- Male mount under a microscope attachment; the microscope's stand grips it, and light passes through it to the objective.
- Stand side: ring dovetail, 52 mm at the shoulder, widening downward at 14° a side, 7 mm deep.
- Housing side: flat 4.5 mm floor on the shoulder plane, with a 30 mm bore on the optical axis and three M3 threads at 20 mm radius, 120° apart.
- Filter cubes swing 7 mm above the shoulder plane.
- Clear view: 20 mm at least.
- The attachment's upper and lower mounts may be 0.1 mm out of line in all, and this joint is one of several that share it.
- The stand's clamp screw presses one flank with an estimated 1,000 N.
- Used at 5 to 30 °C, wiped with 70% ethanol. 200 a year.

This mount has to centre the attachment on the stand and hold it down while leaving the view open. It is turned from 6061-T6, so that cone and spigot can share one axis.

The cone grows from 52 mm at the shoulder to 55.2 mm near its free end, where a small chamfer protects the edge. Its spigot is 29.96 mm across in the 30 mm bore. That is 0.02 mm of radial play, a fifth of the offset allowed for the whole attachment. The spigot is 3 mm high and so stays inside the 4.5 mm floor, below the cubes.

A 24 mm port leaves 2 mm around the required view and a 3 mm wall in the spigot. On the 14° flank, 1,000 N of clamping pulls down with about 1,000 x tan 14° = 250 N before friction. The flank opposite adds at least as much, so each of three M3 screws holds about 170 N or more on average. Their heads are countersunk, because the end face goes into the stand's socket.

The part in OpenSCAD (millimetres):

```openscad
// Lower dovetail.

$fn = 96;

CONE_D = 52;
CONE_H = 7;
CONE_ANGLE = 14;
SPIGOT_D = 30;
PORT_D = 24;
CONE_SCREW_R = 20;
eps = 0.01;

function polar(r, angle, x = 0) = [x + r * cos(angle), r * sin(angle)];

CONE_SCREWS = [for (a = [0, 120, 240]) polar(CONE_SCREW_R, a)];

// Through holes down from the face at z = 0; sink: the diameter of a 90 degree countersink.
module holes(points, d, depth, sink) {
    for (p = points)
        translate(p) {
            translate([0, 0, -depth - eps])
                cylinder(d = d, h = depth + 2 * eps);
            translate([0, 0, -sink / 2])
                cylinder(r1 = 0, r2 = sink / 2 + eps, h = sink / 2 + eps);
        }
}

CONE_TIP_R = CONE_D / 2 + (CONE_H - 0.5) * tan(CONE_ANGLE);

// Half section, [radius, z].
DOVETAIL = [
    [PORT_D / 2, -CONE_H],
    [CONE_TIP_R - 0.5, -CONE_H],
    [CONE_TIP_R, 0.5 - CONE_H],
    [CONE_D / 2, 0],
    [SPIGOT_D / 2 - 0.02, 0],
    [SPIGOT_D / 2 - 0.02, 2.5],
    [SPIGOT_D / 2 - 0.52, 3],
    [PORT_D / 2, 3]
];

module dovetail() {
    difference() {
        rotate_extrude()
            polygon(DOVETAIL);
        translate([0, 0, -CONE_H])
            rotate([180, 0, 0])
                holes(CONE_SCREWS, 3.4, CONE_H, 6);
    }
}

dovetail();
```
